Design the lower skin of an aircraft's front right wing, 30 a year. Right is as seen from ahead, facing the nose. x runs right from the centreline, y rearward from mid-length, z up from the ground. Inboard it meets the belly on the line x = 940 − 0.105·|y|, near z 630 at y −1,500. Outboard it meets the top skin at z 840, along x/y 868/−2,528, 1,272/−2,445, 1,580/−2,310, 1,730/−1,982, 1,766/−1,498, 1,740/−1,005, 1,576/−648, 1,263/−470 and 992/−323. Two fan ducts, 326.2 mm in outside radius, end at x 1,305, y −1,100 and x 1,210, y −1,950, both at z 690, leaning 8° inboard at the top. Each has an outlet ring with a flat flange from 331 to 341 mm radius, which lies on this skin's inside. It sees rain, leaked coolant and downwash; the frame carries most of the lift.

This skin mostly closes the wing, so 0.91 mm sheet will do. I press it from 6061-T4, which stretches better than the fully hardened temper, then trim and pierce it.

The wing slopes, while the duct outlets are square to their own tilted axes. Round each outlet I therefore form a collar: a flat land out to 342 mm radius, which takes the ring's whole flange for bonding, then a blend that runs out into the wing at 400 mm. The openings are 655.4 mm across, 1.5 mm clear of the barrel all round, and the ring covers that gap.

The lean puts the inboard side of each collar lowest, so water collects there. A 6 mm drain just outside the land, at 345 mm from the axis, lets it out. A 0.26 mm gap is left at the belly seam for filler.

The model, in CadQuery:

```python
"""Front right wing underside."""

import math
import cadquery as cq


def sin(a):
    return math.sin(math.radians(a))


def cos(a):
    return math.cos(math.radians(a))


OUTER_ROW, INNER_ROW = (1210, 1950), (1305, 1100)  # x and y of a duct's outlet
ROWS = [(OUTER_ROW[0], -OUTER_ROW[1]), (INNER_ROW[0], -INNER_ROW[1])]
OUTLET_Z, CANT = 690, 8  # each axis leans inboard at the top
DUCT_R, DUCT_T = 325, 1.21
RING_R = 6
RING_FLANGE = 10
OUTLET_PLAY = 1.5
OUTLET_FOOT = 400  # radius at which the duct collars run out into the wing
SKIN_T = 0.91
SEAM = 0.26
WAIST_Z = 840  # upper and lower skins meet here
NOSE_Y, TAIL_Y, END_R = -2770, 2820, 10
HULL = [  # y, keel z, belly half width, wing root depth, edge x, edge y; then wing crown, cabin half width and roof z
    (-2755, 770, 130, 35, 190, -2750, 30, 130, 895),
    (-2660, 660, 330, 70, 480, -2640, 50, 300, 965),
    (-2500, 545, 580, 120, 860, -2520, 55, 450, 1015),
    (-2300, 440, 635, 165, 1290, -2450, 70, 540, 1075),
    (-2100, 360, 655, 195, 1610, -2350, 90, 580, 1175),
    (-1850, 300, 675, 200, 1750, -2010, 105, 610, 1325),
    (-1520, 268, 695, 195, 1770, -1500, 110, 660, 1590),
    (-1200, 256, 715, 195, 1765, -980, 110, 700, 1710),
    (-930, 254, 735, 195, 1610, -610, 105, 720, 1740),
    (-690, 254, 755, 195, 1250, -470, 90, 740, 1750),
    (-450, 254, 770, 195, 970, -330, 90, 760, 1750),
    (-150, 254, 770, 195, 820, -150, 90, 760, 1750),
    (300, 254, 755, 195, 805, 300, 90, 760, 1750),
    (590, 254, 735, 195, 850, 580, 90, 760, 1750),
    (790, 254, 715, 195, 1160, 640, 85, 735, 1725),
    (990, 256, 700, 195, 1600, 610, 100, 715, 1685),
    (1220, 260, 675, 195, 1780, 950, 110, 690, 1615),
    (1500, 276, 625, 195, 1760, 1550, 110, 650, 1490),
    (1800, 316, 555, 195, 1675, 2070, 105, 595, 1340),
    (2070, 405, 490, 185, 1500, 2450, 90, 530, 1210),
    (2320, 520, 420, 150, 1000, 2490, 65, 440, 1090),
    (2580, 660, 300, 90, 520, 2600, 50, 310, 985),
    (2795, 775, 130, 35, 190, 2790, 30, 130, 895),
]
LAST = len(HULL) + 1  # u counts stations along a line, from 0 at the nose
WAIST = 42  # lines run from nose to tail, numbered up the right side from 0 at the keel
GIRTH = (0, 15, 29, 40, 49, 59, 71, 81, 90, 99, 109, 121, 131, 140, 151, 165, 180)  # where the control points lie on the round nose and tail
ROUND_FROM, ROUND_OVER = 2250, 450  # the wing roots fade into nose and tail
FLANK_Y, FLANK_RUN = 1000, 320  # between the wings the roots fade into the cabin's side
ROOT_X, ROOT_SLOPE = 940, 0.105  # the seam between wings and hull in plan
BEYOND = 2900
DRAIN_D = 6
COLLAR_DRAIN = (-DUCT_R - 20, 0, 2)


def fan_place(x, y):
    """A duct's frame: origin in its outlet, z along the fan's axis, x outboard."""
    return cq.Plane(origin=(x, y, OUTLET_Z), xDir=(cos(CANT), 0, sin(CANT)), normal=(-sin(CANT), 0, cos(CANT)))


def rod(frame, point, d, length):
    """A cylinder along a duct's axis, from a point in the duct's frame."""
    return cq.Solid.makeCylinder(d / 2, length, cq.Vector(*point)).moved(cq.Location(frame))


def oval(y, keel, edge_x, edge_y, roof):
    """Control points of half a round section, from keel to roof."""
    slim = min(WAIST_Z - keel, roof - WAIST_Z)

    def depth(a):
        return slim + abs(cos(a)) ** 0.5 * ((WAIST_Z - keel if a < 90 else roof - WAIST_Z) - slim)

    return [cq.Vector(edge_x * sin(a), y + (edge_y - y) * sin(a) ** 2, WAIST_Z - cos(a) * depth(a)) for a in GIRTH]


def station(y, keel, belly, under, edge_x, edge_y, crown, cabin, roof):
    """Control points of half a section: belly, wing underside, edge, wing top, cabin."""
    low, high, root, sill = WAIST_Z - under, WAIST_Z + 0.4 * crown, 1.03 * belly, 1.02 * cabin
    flank = max(0, 1 - (edge_x - sill) / FLANK_RUN) if abs(y) < FLANK_Y else 0

    def wing(x, f, z):
        return cq.Vector(x + (edge_x - x) * f, y + (edge_y - y) * f, z)

    points = [
        *(cq.Vector(f * belly, y, keel + g * (low - keel)) for f, g in ((0, 0), (0.42, 0.04), (0.82, 0.17), (0.98, 0.58))),
        *(wing(root, f, low + g * under) for f, g in ((0, 0), (0.33, 0.27), (0.8, 0.7), (1, 0.8), (1, 1), (1, 1.2))),
        wing(sill, 0.88, WAIST_Z + crown),
        wing(sill, 0.35, WAIST_Z + 0.8 * crown * (1 + flank)),
        wing(sill, 0, high + 1.9 * crown * flank),
        *(cq.Vector(f * cabin, y, high + g * (roof - high)) for f, g in ((0.97, 0.4), (0.86, 0.92), (0.42, 1), (0, 1))),
    ]
    fade = min(max((abs(y) - ROUND_FROM) / ROUND_OVER, 0), 1)
    return [p * (1 - fade) + q * fade for p, q in zip(points, oval(y, keel, edge_x, edge_y, roof))]


def spline_point(poles, t):
    """A point on the clamped cubic B-spline with these control points and unit spans."""
    spans = len(poles) - 3
    knots = [0, 0, 0, *range(spans + 1), spans, spans, spans]
    i = min(math.floor(t), spans - 1) + 3
    points = poles[i - 3 : i + 1]
    for r in (1, 2, 3):
        points = [
            p + (q - p) * ((t - knots[m]) / (knots[m + 4 - r] - knots[m]))
            for m, (p, q) in enumerate(zip(points, points[1:]), i - 3 + r)
        ]
    return points[0]


def girth(points):
    poles = [*(cq.Vector(-p.x, p.y, p.z) for p in points[:0:-1]), *points]
    return [spline_point(poles, (len(poles) - 3) * (1 + k / WAIST) / 2) for k in range(WAIST + 1)]


def hull_lines():
    """Control points of each line, taken round the stations."""
    nose, tail = (oval(y, WAIST_Z - END_R, END_R, y, WAIST_Z + END_R) for y in (NOSE_Y, TAIL_Y))
    rows = [girth(s[:9]) + girth(s[:7:-1])[-2::-1] for s in (nose, *(station(*row) for row in HULL), tail)]
    return [[line[0] * 2 - line[1], *line, line[-1] * 2 - line[-2]] for line in zip(*rows)]


LINES = hull_lines()


def batten(j, u):
    """The point of line j at u: a cubic B-spline."""
    k = min(max(math.floor(u), 0), LAST - 1)
    t = u - k
    weights = ((1 - t) ** 3, 3 * t**3 - 6 * t * t + 4, 3 * t * (1 + t - t * t) + 1, t**3)
    a, b, c, d = (pole * (w / 6) for w, pole in zip(weights, LINES[j][k : k + 4]))
    return a + b + c + d


def hull_point(j, u, out=0.0):
    """A point on a line, so far outside the hull."""
    if not out:
        return batten(j, u)
    normal = (batten(j, u + 0.001) - batten(j, u - 0.001)).cross(batten(j + 1, u) - batten(j - 1, u)).normalized()
    return batten(j, u) + normal * out


def u_at(y):
    low, high = 0.0, float(LAST)
    for _ in range(20):
        u = (low + high) / 2
        low, high = (u, high) if batten(0, u).y < y else (low, u)
    return low


def hull_line(j, u0, u1, out):
    us = [u0, *(k / 2 for k in range(2 * LAST) if u0 + 0.02 < k / 2 < u1 - 0.02), u1]
    ways = [(hull_point(j, u + 0.001, out) - hull_point(j, u - 0.001, out)) * (1 / 0.002) for u in (u0, u1)]
    return cq.Edge.makeSpline([hull_point(j, u, out) for u in us], tangents=ways, parameters=us, scale=False)


ruled = cq.Face.makeRuledSurface


def lofted(j0, j1, y0, y1, inner=0.0, outer=SKIN_T):
    """Inside, outside and edge faces of a sheet that is lofted from line to line."""
    js, u0, u1 = range(j0, j1), u_at(y0), u_at(y1)
    stops = [u0, *(k for k in range(LAST) if u0 + 0.1 < k < u1 - 0.1), u1]
    bays = list(zip(stops, stops[1:]))
    inside, outside = (
        [ruled(hull_line(j, *bay, t), hull_line(j + 1, *bay, t)) for j in js for bay in bays] for t in (inner, outer)
    )
    rim = [ruled(hull_line(j, *bay, inner), hull_line(j, *bay, outer)) for j in (j0, j1) for bay in bays]
    rim += [
        ruled(*(cq.Edge.makeLine(hull_point(j, u, t), hull_point(j + 1, u, t)) for t in (inner, outer)))
        for j in js
        for u in (u0, u1)
    ]
    return inside, outside, rim


def fair_surface():
    """The right side's lower surface as one face."""
    js = list(range(WAIST + 1))
    sections = [
        cq.Wire.assembleEdges([cq.Edge.makeSpline([batten(j, k / 2) for j in js], parameters=js)])
        for k in range(2 * LAST + 1)
    ]
    return next(f for f in cq.Solid.makeLoft(sections).Faces() if f.geomType() == "BSPLINE")


def collar(frame, surface, spokes=36, steps=7):
    """Points of the rings that blend a flat land at a duct's outlet into the wing: those inside, and those outside."""
    axis = frame.zDir
    land = DUCT_R + RING_R + RING_FLANGE + 1
    grid = []
    for k in range(spokes):
        out = frame.xDir * cos(360 * k / spokes) + frame.yDir * sin(360 * k / spokes)
        start = frame.toWorldCoords((0, 0, SKIN_T)) + out * land
        foot = start + out * (OUTLET_FOOT - land)
        plumb = cq.Edge.makeLine(foot - axis * 300, foot + axis * 300)
        end = min(plumb.split(surface).Edges(), key=lambda e: e.Center().z).endPoint()
        normal = surface.normalAt(end)
        slope = out - axis * (out.dot(normal) / axis.dot(normal))
        spoke = cq.Edge.makeBezier([start, start + out * 14, end - slope * 34, end])
        grid.append([spoke.positionAt(i / steps, mode="parameter") for i in range(steps + 1)])

    def outward(k, i):
        if i == 0:
            return axis * -1
        return (grid[k][i + 1] - grid[k][i - 1]).cross(grid[(k + 1) % spokes][i] - grid[k - 1][i]).normalized() * -1

    return [[[grid[k][i] + outward(k, i) * t for k in range(spokes)] for i in range(steps)] for t in (0, SKIN_T)]


def hoop(points):
    """A closed spline through a ring of points."""
    return cq.Edge.makeSpline(points, periodic=True, parameters=list(range(len(points) + 1)))


def stretch(edge, a, b):
    """The part of an edge between two fractions of its length."""
    return edge.trim(edge.paramAt(a), edge.paramAt(b))


def perimeter(face):
    return sum(e.Length() for e in face.Edges())


def wing_faces(frames):
    """The lower sheet of the right front wing, with its two collars."""
    *sides, rim = lofted(WAIST - 20, WAIST, -2640, -150)
    feet = [rod(frame, (0, 0, -200), 2 * OUTLET_FOOT, 700) for frame in frames]
    sides = [list(cq.Shell.makeShell(faces).cut(*feet).Faces()) for faces in sides]
    surface = fair_surface()
    for frame in frames:

        def polar(p):
            q = frame.toLocalCoords(p)
            return math.hypot(q.x, q.y), math.atan2(q.y, q.x) / math.tau % 1

        def on_foot(edge):
            points = [*(v.Center() for v in edge.Vertices()), edge.positionAt(0.5)]
            return all(abs(polar(p)[0] - OUTLET_FOOT) < 0.01 for p in points)

        for faces, rings in zip(sides, collar(frame, surface)):
            hoops = [hoop(points) for points in rings]
            last = rings[-1]
            backward = hoop([last[0], *last[:0:-1]])
            # from the wing's edge round the foot to the outermost ring
            for edge in [e for f in faces for e in f.Edges() if on_foot(e)]:
                middle = polar(edge.positionAt(0.5))[1]
                a, b = sorted(
                    min(max(middle + (polar(p)[1] - middle + 0.5) % 1 - 0.5, 0), 1)
                    for p in (edge.startPoint(), edge.endPoint())
                )
                u, v = hoops[-1].paramAt(a), hoops[-1].paramAt(b)
                arcs = hoops[-1].trim(u, v), backward.trim(len(last) - v, len(last) - u)
                # the strip whose ends don't cross over has the shorter perimeter
                faces.append(min((ruled(edge, arc) for arc in arcs), key=perimeter))
            # the flat land and the rings
            sectors = [[stretch(h, k / 6, (k + 1) / 6) for h in hoops] for k in range(6)]
            faces.append(cq.Face.makeFromWires(cq.Wire.assembleEdges([arcs[0] for arcs in sectors])))
            faces += [ruled(p, q) for arcs in sectors for p, q in zip(arcs, arcs[1:])]
    return [*sides[0], *sides[1], *rim]


def root_x(y):
    return ROOT_X - ROOT_SLOPE * abs(y)


frames = [fan_place(*row) for row in ROWS]
sheet = cq.Solid.makeSolid(cq.Shell.makeShell(wing_faces(frames)))

plan = (
    cq.Workplane("XY", origin=(0, 0, WAIST_Z - SEAM / 2))
    .polyline([(ROOT_X + SEAM, 0), (root_x(BEYOND) + SEAM, -BEYOND), (1850, -BEYOND), (1850, 0)])
    .close()
    .extrude(-1000)
)

result = cq.Workplane(obj=sheet).intersect(plan, clean=False)
for frame in frames:
    duct = rod(frame, (0, 0, -3), 2 * (DUCT_R + DUCT_T + OUTLET_PLAY), 6)
    x, y, z = COLLAR_DRAIN
    drain = rod(frame, (x, y, z - DRAIN_D), DRAIN_D, 2 * DRAIN_D)
    result = result.cut(duct, clean=False).cut(drain, clean=False)
```
